This sliding bolt snaps behind an HSK-A63 flange and presses it into a fixed claw; a lock pin then blocks its rear end. Datum: holder axis, x outward; the bolt's axis is y −18, z 0 (mid-groove).

Neighbours:
- Flange radius 31.5, seated 0.05 outward; 60° groove, flanks meeting at radius 25.65
- Two 22 mm bushes, x −107 to −92 and −70 to −55
- Stop pin 8, along z at (−81, −28): limits a 6 mm stroke and stops rotation
- Spring 18 outside, 14 inside, floor at x −146.5, 38 long at rest; 13 mm hole behind it
- Lock pin axis x −173: diameter 19.96 locked (from z −0.5 up, a slight cone below), 8 free; entry slot 8 wide
- Claw tip at y −4; the bolt draws out past it

Duty:
- Seated, 0.45 back from rest, it stands 0.07 off the lock pin
- 710 N along it, 320 N across the nose
- Coolant, monthly grease; 600 a year

It slides, rubs and takes knocks, so it needs a hard skin on a tough core: 16MnCr5, turned from bar, nose and notch milled, case hardened and ground.

The nose has two 24 degree slopes. The outer one lets an arriving flange push the bolt back; the inner one presses the flange home. It bears on the flange's rim, while a 2 mm rib stands 0.1 mm free in the groove, so it can't wedge there.

The head is 26 × 14 mm, and its edge passes the claw's tip by 1 mm. The shank is 21.96 mm, with 0.04 mm of play, and 65 mm long, so it fills both bushes at either end of the stroke. The notch is 14 mm long: the 8 mm pin plus 6 mm of travel. It always stays between the bushes, and its flat runs 0.1 mm from the pin.

A 12 mm tail guides the spring. The 6 mm tip fits the slot, and 710 N over its 28 mm² is 25 N/mm². Its flat end, 5 mm across inside the bevel, meets the round lock pin on a line, though, and only above the pin's cone, from z −0.5 to 2.5: 710 N over 3 mm is 237 N per mm of line, which makes a Hertz pressure of about 930 N/mm². The lock pin is of the same steel, and case hardened both bear some 1500 N/mm², so this holds, but only with the hard skin. The tip is ground to length from the nose, which sets the 0.07 mm.

The part in CadQuery (millimetres):

```python
"""Plunger, the sliding bolt: along x, x = 0 behind the head; at rest this origin is at x -43.5, y -18 from the holder's axis.

HEAD_X, LOCK_X and STOP_X count from the arm's hub, which is REACH from the holder's axis.
"""

from math import cos, radians, sin, tan
import cadquery as cq

PLAY = 0.04  # running fits, off the shaft
ROOT_R, MILLED_R, RELIEF_R, LEAD_IN = 0.8, 1, 1, 0.5  # inside corners, grinding reliefs and working edges of hardened pieces
REACH = 225
FLANGE_R = 31.5
VEE_R, FLANK = 25.65, tan(radians(30))  # the groove's flanks meet at this radius
DOWEL_D = 8
SEAT_PLAY = 0.05  # the plunger pushes the holder this far onto the flanks of the claw's rib
LOCK_X, LOCK_Y = 52, -18
LOCK_BORE = 20
HEAD_X, HEAD_W, HEAD_T, PLUNGER_BORE = 181.5, 26, 14, 22
CREST_Y, CREST_R, ENTRY_R, NOSE_ANGLE = 3, 3, 4, radians(24)
LOCK_GAP, SEATED_LIFT = 0.5, 0.45  # tip to the lock pin's bore with the claw empty (0.52 to the pin itself), and what a seated holder takes of it
NOSE_RIB, NOSE_RIB_PLAY = 2, 0.1  # the nose bears on the flange's rim, and its rib stands free in the groove
NOSE_RIB_HALF = (FLANGE_R - VEE_R) * FLANK - NOSE_RIB_PLAY
CREST_X = REACH - HEAD_X + SEATED_LIFT - (FLANGE_R - SEAT_PLAY + (LOCK_Y + CREST_Y) * sin(NOSE_ANGLE)) / cos(NOSE_ANGLE)
STROKE, SHANK_L, TAIL_D, TIP_D, TIP_L = 6, 65, 12, 6, 9
PLUNGER_L = HEAD_X - LOCK_X - LOCK_BORE / 2 - LOCK_GAP
STOP_X = 144
STOP_OFFSET = 10
NOTCH_X, NOTCH_L = STOP_X - DOWEL_D / 2 - HEAD_X, DOWEL_D + STROKE
NOTCH_FLAT = STOP_OFFSET - DOWEL_D / 2 - 0.1


def nose_x(y, out=0):
    """Where the plunger's nose stands at y, or a line parallel to it: gripping slope inside the crest, entry slope outside."""
    return CREST_X + out / cos(NOSE_ANGLE) - abs(y - CREST_Y) * tan(NOSE_ANGLE)


def head_outline(side, out=0):
    """The plunger's head, its gripping slope running on to y = side; with out, along the rib's crest."""
    return [(0, side, 0), (nose_x(side, out), side, 0), (nose_x(CREST_Y, out), CREST_Y, CREST_R + out),
            (nose_x(-HEAD_W / 2, out), -HEAD_W / 2, ENTRY_R), (0, -HEAD_W / 2, 0)]


def rounded(corners):
    """A sketch of the polygon through (x, y, corner radius), given clockwise."""
    points = [(x, y) for x, y, _ in reversed(corners)]
    sketch = cq.Sketch().polygon(points + points[:1])
    for x, y, radius in corners:
        if radius:
            sketch = sketch.reset().vertices(cq.selectors.NearestToPointSelector((x, y, 0))).fillet(radius)
    return sketch.reset()


# Head, with a rib for the HSK-A63 gripper groove along its nose
rib_top, rib_bottom = HEAD_W + NOSE_RIB, -HEAD_W / 2 - NOSE_RIB
rib = rounded([(-NOSE_RIB, rib_top, 0), (nose_x(rib_top, NOSE_RIB), rib_top, 0),
               (nose_x(CREST_Y, NOSE_RIB), CREST_Y, CREST_R + NOSE_RIB),
               (nose_x(rib_bottom, NOSE_RIB), rib_bottom, ENTRY_R + NOSE_RIB), (-NOSE_RIB, rib_bottom, 0)])
rib_land = NOSE_RIB_HALF - NOSE_RIB * FLANK
rib_flank = cq.Workplane("XY", origin=(0, 0, rib_land)).placeSketch(rib).extrude(NOSE_RIB * FLANK, taper=60)
cheek = (
    cq.Workplane("XY", origin=(0, 0, NOSE_RIB_HALF))
    .placeSketch(rounded(head_outline(HEAD_W)))
    .extrude(HEAD_T / 2 - NOSE_RIB_HALF)
)
head = (
    cq.Workplane("XY")
    .placeSketch(rib)
    .extrude(rib_land)
    .union(rib_flank)
    .union(cheek)
    .mirror("XY", union=True)
    .intersect(cq.Workplane("XY").placeSketch(rounded(head_outline(HEAD_W / 2, NOSE_RIB))).extrude(HEAD_T, both=True))
)

# Shank with its grinding relief, tail and tip
shank, tip_x = (PLUNGER_BORE - PLAY) / 2, TIP_L - PLUNGER_L
stem = (
    cq.Workplane("XY")
    .moveTo(-PLUNGER_L, 0)
    .lineTo(-PLUNGER_L, TIP_D / 2 - LEAD_IN)
    .lineTo(LEAD_IN - PLUNGER_L, TIP_D / 2)
    .lineTo(tip_x - ROOT_R, TIP_D / 2)
    .tangentArcPoint((tip_x, TIP_D / 2 + ROOT_R), relative=False)
    .lineTo(tip_x, TAIL_D / 2)
    .lineTo(-SHANK_L - ROOT_R, TAIL_D / 2)
    .tangentArcPoint((-SHANK_L, TAIL_D / 2 + ROOT_R), relative=False)
    .lineTo(-SHANK_L, shank - 1)
    .lineTo(1 - SHANK_L, shank)
    .lineTo(-2 * RELIEF_R, shank)
    .threePointArc((-RELIEF_R, shank - RELIEF_R), (0, shank))
    .lineTo(0, 0)
    .close()
    .revolve(360, (0, 0, 0), (1, 0, 0))
)

# The head's flats run out into the shank
flat = (
    cq.Workplane("XY")
    .box(HEAD_W, 2 * shank, HEAD_T)
    .edges("|Y")
    .fillet(MILLED_R)
    .translate((HEAD_W / 2 - MILLED_R, 0, HEAD_T))
)

# Notch for the stop pin: its ends limit the stroke, its flat keeps the head level
notch = (
    cq.Workplane("XY")
    .box(NOTCH_L, PLUNGER_BORE, 2 * shank)
    .edges("|Z")
    .fillet(MILLED_R)
    .translate((NOTCH_X + NOTCH_L / 2, -NOTCH_FLAT - PLUNGER_BORE / 2, 0))
)

result = head.union(stem).cut(flat).cut(flat.mirror("XY")).cut(notch)
```
